We need a cover for the hand hole in a welding robot's pedestal. Fitters reach the floor anchors and a grease nipple through this hole, then close it against spatter and grinding dust.

The pedestal is a square steel tube, 200 mm wide with an 8 mm wall. The hole is 84 mm in diameter, centred on one flat face, 112 mm above the floor. The wall round it may be drilled and tapped.

In line with the hole's centre the cover must take a standard M20 × 1.5 screw plug with 8 mm of thread and a 26 mm head. The cover carries no load beyond knocks from boots and trolleys. It comes off for service and goes back on. Quantity: 400 a year.

The plug settles the thickness. It has 8 mm of thread, so a 10 mm plate holds all of it without a welded boss. I cut the plate from S235 by laser, tap the middle hole M20 × 1.5, tumble off the burrs and paint it. At this thickness knocks don't matter.

The outline is 116 × 96 mm with 5 mm corners. That overlaps the 84 mm hole by 6 mm above and below and by 16 mm at the sides. Four M6 screws on 98 × 78 mm pass through 6.6 mm holes into threads in the tube's 8 mm wall. Their centres lie 63 mm from the middle, about 21 mm outside the hand hole's edge, so the wall round the threads stays whole.

The model, in build123d:

```python
"""Pedestal cover, drawn lying on its inner face.

The origin is the hand hole's centre on the tube's outer face; Y is up on the pedestal, and Z points out of it.
"""

from collections import namedtuple
from build123d import *

UP = (Align.CENTER, Align.CENTER, Align.MIN)
CUT = Mode.SUBTRACT
WAYS = {"+X": (1, 0, 0), "-X": (-1, 0, 0), "+Y": (0, 1, 0), "-Y": (0, -1, 0), "+Z": (0, 0, 1), "-Z": (0, 0, -1)}
Bolts = namedtuple("Bolts", "plane spots m length grip sunk through washer drilled", defaults=(0,) * 5)  # the plane is where the thread begins


def facing(way, x=0, y=0, z=0):
    """The plane through a point that looks one way; upright planes have their own Y upward."""
    right = {"+X": "+Y", "-X": "-Y", "+Y": "-X"}.get(way, "+X")
    return Plane((x, y, z), x_dir=WAYS[right], z_dir=WAYS[way])


def grid(xs, ys):
    return tuple((x, y) for x in xs for y in ys)


CLEARANCE = {3: 3.4, 4: 4.5, 5: 5.5, 6: 6.6, 8: 9, 10: 11, 12: 13, 16: 17.5}
COUNTERBORE = {3: 6.5, 4: 8, 5: 10, 6: 11, 8: 15, 10: 18, 12: 20, 16: 30}
COLUMN = 200
COLUMN_WALL = 8
HATCH_W, HATCH_H, HATCH_T = 116, 96, 10
HATCH = facing("-Y", y=-COLUMN / 2, z=112)
HATCH_BOLTS = Bolts(HATCH, grid((-49, 49), (-39, 39)), 6, 20, HATCH_T, through=COLUMN_WALL)
PLUG_M = 20


def on(frame, feature):
    """A plane or screw pattern carried into another frame."""
    place = frame.location if isinstance(frame, Plane) else frame
    return Plane(place * feature.location) if isinstance(feature, Plane) else feature._replace(plane=on(place, feature.plane))


def within(plane, feature):
    """The same feature, in the coordinates of a piece that stands on that plane."""
    return on(plane.location.inverse(), feature)


def rod(d, z0, z1, mode=Mode.ADD, plane=Plane.XY, spots=((0, 0),)):
    with Locations(*[plane.location * Pos(x, y, z0) for x, y in spots]):
        Cylinder(d / 2, z1 - z0, align=UP, mode=mode)


def clearance_holes(*patterns):
    for b in patterns:
        rod(CLEARANCE[b.m], 0, b.grip, CUT, b.plane, b.spots)
        if b.sunk:
            rod(COUNTERBORE[b.m], b.grip, b.grip + b.sunk, CUT, b.plane, b.spots)


def block(length, width, radius, z0, z1, mode=Mode.ADD, plane=Plane.XY, spots=((0, 0),)):
    with BuildSketch(plane.offset(z0)) as outline:
        with Locations(*spots):
            RectangleRounded(length, width, radius)
    extrude(outline.sketch, z1 - z0, mode=mode)


with BuildPart() as cover:
    block(HATCH_W, HATCH_H, 5, 0, HATCH_T)
    clearance_holes(within(HATCH, HATCH_BOLTS))
    rod(PLUG_M, 0, HATCH_T, CUT)

result = cover.part
```
